A small stabilised camera tilts in a fork, on a motor at one side and on this axle at the other. Measured inward from the outer face of the fork's wall, the wall has a 5.1 mm hole and is 1.4 mm thick there, and a ball bearing of 4 × 7 × 2.5 mm sits in the camera from 1.8 to 4.3 mm; the camera's lead, 0.9 mm thick, has to pass through the axle in a soft sleeve 2.5 mm across. The camera weighs under 15 g, or 0.15 N at rest; a hard landing at 100 times that brings 15 N, about 7 N of it here, and any slack shows in the picture. Yearly need: 50,000.

With a lead through the middle and a 4 mm bearing outside, little wall is left: a 2.5 mm bore in a 3.99 mm journal leaves 0.75 mm. Even so, 7 N on a lever of 3 mm bends the journal (section modulus 5.3 mm³) with only about 4 MPa, where brass bears over 100, so the fit matters more than strength. I turn it from free-cutting brass, which holds the journal's size and comes off the bar in one chucking.

The steps follow the neighbours. A flange 6.5 mm across and 0.8 thick seats on the fork's outer face, and a 5 mm seat fills the hole in the wall. Its shoulder, at 1.8 mm, meets the bearing's inner ring and keeps the fork 0.4 mm off the camera at the axle. The journal runs 0.3 mm past the bearing, with a chamfer to start it. The axle goes in from outside after the camera is in the fork, and glue under the flange holds it.

The part in FreeCAD (millimetres):

```python
"""Pitch axle. Hollow, for the camera's lead."""

import FreeCAD as App
import Part
from FreeCAD import Vector

WALL = 1.2  # the fork's, at its front edge; the mould's draft makes it 1.4 at the axle
FORK_IN = 11.8
CAMERA_HALF = 11.2
PITCH_BEARING, AXLE_SEAT, AXLE_FLANGE, AXLE_BORE = (4, 7, 2.5), 5, 6.5, 2.5  # MR74


def turned(profile):
    """Revolves (radius, z) points about Z."""
    points = [Vector(r, 0, z) for r, z in profile]
    face = Part.Face(Part.makePolygon(points + points[:1]))
    return face.revolve(Vector(0, 0, 0), Vector(0, 0, 1), 360)


def axle_profile():
    """(radius, z) from the flange, whose seat is z = 0, to the tip."""
    journal, shoulder = PITCH_BEARING[0] / 2 - 0.005, FORK_IN + WALL - CAMERA_HALF
    tip = shoulder + PITCH_BEARING[2] + 0.3
    return [(AXLE_FLANGE / 2, -0.8), (AXLE_FLANGE / 2, 0), (AXLE_SEAT / 2, 0), (AXLE_SEAT / 2, shoulder), (journal, shoulder), (journal, tip - 0.3), (journal - 0.3, tip)]


profile = axle_profile()
axle = turned([*profile, (AXLE_BORE / 2, profile[-1][1]), (AXLE_BORE / 2, profile[0][1])])

result = axle
Part.show(result)
```
